A carriage that pushes layers of cartons runs on two rails, and this piece joins its cross beam to the two blocks on one of them. From the point midway between the blocks, these are centred 120 mm ahead and behind, are 84 mm long and have M6 threads on a 35 mm square; the beam, 80 wide and 60 mm high, meets the inner face 20 mm ahead and 92 mm below, and a 60 x 50 mm cable bracket sits on the outer face 20 mm ahead and 106 mm below. The other rail's side is free to pivot, so this one takes the whole tilting moment of the push, 860 Nm. Rubber buffers wait beyond the blocks' ends, and 20 pieces are made a year.

Because the far side pivots, the moment becomes a pair of forces on these two blocks: 860 / 0.24 = 3.6 kN, one up and one down. A flat plate on edge carries that easily, so I cut one from 12.7 mm S235 and weld the beam straight to it.

The upper part is a band 80 mm high and 324 mm long. It ends exactly where the blocks end, so it doesn't reach the buffers before they do. Below, it tapers to a 110 mm wide foot round the beam. The foot goes down to 132 mm, 10 mm past the beam, so the cable bracket has plate behind all of it.

Eight 6.6 mm holes take the block screws, which go in from the inner side. An M6 x 20 screw leaves 7 mm in the block's thread. The outline is cut by laser; the holes are narrower than the plate is thick, so they are drilled.

The model, in CadQuery:

```python
"""Pusher side."""

import cadquery as cq

THICK = 12.7
CLEAR = {5: 5.5, 6: 6.6, 8: 9, 10: 11, 12: 13.5, 14: 15.5, 16: 17.5}  # ISO 273
SIDES = (-1, 1)
HEAD_TOP = 4500
RAIL = dict(wide=23, high=22, pitch=120, sink=9, top=40, block=(84, 48), bolts=35)  # size 25; of its holes, 60 apart, only every second is used and drawn
BLOCK_SPAN = 240
BLOCK_REACH = BLOCK_SPAN / 2 + RAIL["block"][0] / 2
PULLEY = dict(teeth=24, pitch=10, tip=75, flange=86, wide=50, hub=(55, 20))  # AT10
TOOTHED_BELT = (40, 4.5)
BELT_BACK = PULLEY["tip"] / 2 + TOOTHED_BELT[1]
CLAMP_PAD = 20
HEAD_BEAM = (80, 160, 6)
HEAD_BEAM_Z = HEAD_TOP - HEAD_BEAM[1] / 2
PUSHER_TUBE, PUSHER_TUBE_X = (80, 60, 4), 20
PUSHER_TUBE_Z = HEAD_BEAM_Z - BELT_BACK - CLAMP_PAD - PUSHER_TUBE[1] / 2


def grid(width, height, at=(0, 0)):
    """The corners of a rectangle; a size of 0 gives two points."""
    return sorted({(at[0] + i * width / 2, at[1] + j * height / 2) for i in SIDES for j in SIDES})


def block_screws(at=(0, 0), turned=False):
    """The screws of two rail blocks that run along x, or along y."""
    return [p for centre in (grid(0, BLOCK_SPAN, at) if turned else grid(BLOCK_SPAN, 0, at)) for p in grid(RAIL["bolts"], RAIL["bolts"], centre)]


floating = False

low, half = PUSHER_TUBE_Z - PUSHER_TUBE[1] / 2 - 10 - HEAD_BEAM_Z, PUSHER_TUBE[0] / 2 + 15
side = (
    cq.Workplane("XY")
    .polyline([(BLOCK_REACH, 40), (-BLOCK_REACH, 40), (-BLOCK_REACH, -40), (PUSHER_TUBE_X - half, low), (PUSHER_TUBE_X + half, low), (BLOCK_REACH, -40)])
    .close()
    .extrude(THICK / 2, both=True)
    .faces(">Z").workplane(origin=(0, 0, 0))
    .pushPoints(block_screws())
    .hole(CLEAR[6])
)
if floating:
    side = (
        side.faces(">Z").workplane(origin=(0, 0, 0))
        .pushPoints([(PUSHER_TUBE_X, PUSHER_TUBE_Z - HEAD_BEAM_Z)])
        .hole(CLEAR[10])
    )

result = side
```
